Acid or rinse water may run down the inside of a cabinet's left panel. It must drip into the spill tray, not outside it.

Take the panel's inner face as x = 0, inward positive, and the top of the tray's rim as z = 0.
- The panel is PP, 12 mm thick.
- The rim's crest lies at x = 9. From there its top slopes down to the tray's inner face at x = 20.
- Upright walls rise from the tray at x = 20.
- Along the panel, 890 mm is free between two corner angles. They stand on the steel frame, against which the panel's screws let it grow by 2.5 mm.
- The panel is drawn off straight outward with this part on it, and must pass over the rim.
- No load but its own weight; splashes of dilute HF and HCl.
- Quantity: 40 a year.

Liquid has to be carried past the crest at 9 mm but stay clear of the walls at 20 mm. A strip that reaches 17 mm does both: drops fall 8 mm inside the crest, onto the slope that leads into the tray, and 3 mm remain to the walls.

The strip is PP, so that it can be welded to the panel, ripped from sheet with bevelled faces and cut to 885 mm for the 890 mm gap. Its top falls 18 mm from the back to the nose, so nothing stands on it. The underside falls 5 mm toward the nose too; were it level, drops could creep back along it to the panel. The nose is the lowest point and is set 5 mm above the crest, so panel and skirt draw off together without touching the rim.

Those 5 mm of play are for warmth. Over 890 mm, PP grows about 0.12 mm per kelvin more than steel, so 4 K of warming would use up a play of 0.5 mm, and the skirt would then jam between the angles; 5 mm is twice what the panel's screws let it grow. On each end, 3 mm closed-cell EPDM foam, cut to the skirt's full section, is stuck with an adhesive made for PP, so that what runs down there is carried past the crest too. The foam fills a gap of 2.5 mm with only 0.5 mm to spare, so the panel must be screwed on midway between the angles: further off than that, a slit opens at one end. The model below shows the strip without its foam.

The part in CadQuery (millimetres):

```python
"""Left skirt. x runs along the panel and y inward from its face; z = 0 is the nose, 5 mm above the tray's rim."""

import cadquery as cq

DEPTH = 1000
SLIM = 25
OPEN_D = DEPTH - 2 * SLIM
LEDGE_W = 30
SIDE_LEDGE_L = OPEN_D - 2 * LEDGE_W
SKIRT_H = 20
SKIRT_NOSE = 2
SKIRT_UNDERCUT = 5
SIDE_REACH = 17
END_GAP = 2.5  # room for the PP to grow; 3 mm foam, not drawn, fills it

length = SIDE_LEDGE_L - 2 * END_GAP
reach = SIDE_REACH

result = (
    cq.Workplane("YZ")
    .polyline([(0, SKIRT_UNDERCUT), (reach, 0), (reach, SKIRT_NOSE), (0, SKIRT_H)])
    .close()
    .extrude(length / 2, both=True)
)
```
